Design the pin on which one pair of stacked jaws rocks in a hand crimper. From the rear face, it passes through a 3 mm plate, a 6 mm jaw, a 5 mm jaw and another 3 mm plate, all hardened and ground with bores of 7.14 mm. Each crimp loads the 6 mm jaw with 9.2 kN square to the pin, and the plates hold it back. The jaw rocks about 8° under a film of oil. The pin must stay in place endwise without clamping the stack, and may stand out by no more than 3 mm at either face. The yearly need is 16,000.

Bending decides the material. The plate next to the loaded jaw takes 6.2 kN, and the peak moment inside the jaw is about 22 N m. On a 7.10 mm pin that gives 22,400 / 35.1 mm³ = 640 MPa, so I use 42CrMo4, hardened throughout and ground.

A pin this hard cannot be riveted over. It has a domed head, 8.4 mm across and 2 mm high, at the front, and a groove for a crescent retaining ring at the back. The groove is 6.3 mm in diameter and 0.8 mm wide, with 1.1 mm of pin beyond it, so the rear stands out by 2.1 mm at most.

From head to groove is 17.2 mm for a 17 mm stack, and the 0.65 mm ring can shift 0.15 mm in its groove, which leaves the jaws 0.35 mm to move freely. Cold heading suits the volume and the small head. A 0.3 mm chamfer leads the pin through the bores.

The part in FreeCAD (millimetres):

```python
"""Pivot pin. Carries the crimp and the handle's push on the jaw together.

The head, at the front, is up; z = 0 is halfway between head and groove.
"""

import math

import FreeCAD as App
import Part
from FreeCAD import Vector

INCH = 25.4
PLAY, GROUND_PLAY = 0.1, 0.04
JAW_T, INSULATION_T, LINK_T = 6, 5, 3  # ground on both faces, so that the stack fits under the pivots' rings
PIVOT_HEAD_D = 8.4
PIVOT_HEAD_H = 2
PIVOT_D = 9 / 32 * INCH  # hard throughout, so a ring holds the pin at the back
PIVOT_RING = (6.3, 0.8, 8.8, 0.65)
PIN_END, PIN_CHAMFER = 1.1, 0.3
PIVOT_GRIP = JAW_T + INSULATION_T + 2 * (LINK_T + PLAY)
d = PIVOT_D - GROUND_PLAY
grip = PIVOT_GRIP
head_d = PIVOT_HEAD_D
head_h = PIVOT_HEAD_H
ring = PIVOT_RING

r, top, (groove_d, groove_w) = d / 2, grip / 2, ring[:2]
tip = -top - groove_w - PIN_END

# domed head: the arc is level at the axis and ends at the head's rim
dome_r = ((head_d / 2) ** 2 + head_h**2) / (2 * head_h)
half_angle = math.atan2(head_h, head_d / 2)
dome_mid = Vector(
    dome_r * math.sin(half_angle),
    0,
    top + head_h - dome_r * (1 - math.cos(half_angle)),
)

outline = [
    Vector(0, 0, top + head_h),
    Vector(0, 0, tip),
    Vector(r - PIN_CHAMFER, 0, tip),
    Vector(r, 0, tip + PIN_CHAMFER),
    Vector(r, 0, -top - groove_w),
    Vector(groove_d / 2, 0, -top - groove_w),
    Vector(groove_d / 2, 0, -top),
    Vector(r, 0, -top),
    Vector(r, 0, top),
    Vector(head_d / 2, 0, top),
]
dome = Part.Arc(outline[-1], dome_mid, outline[0]).toShape()
profile = Part.Face(Part.Wire(Part.makePolygon(outline).Edges + [dome]))
pin = profile.revolve(Vector(0, 0, 0), Vector(0, 0, 1), 360)

result = pin
Part.show(result)
```
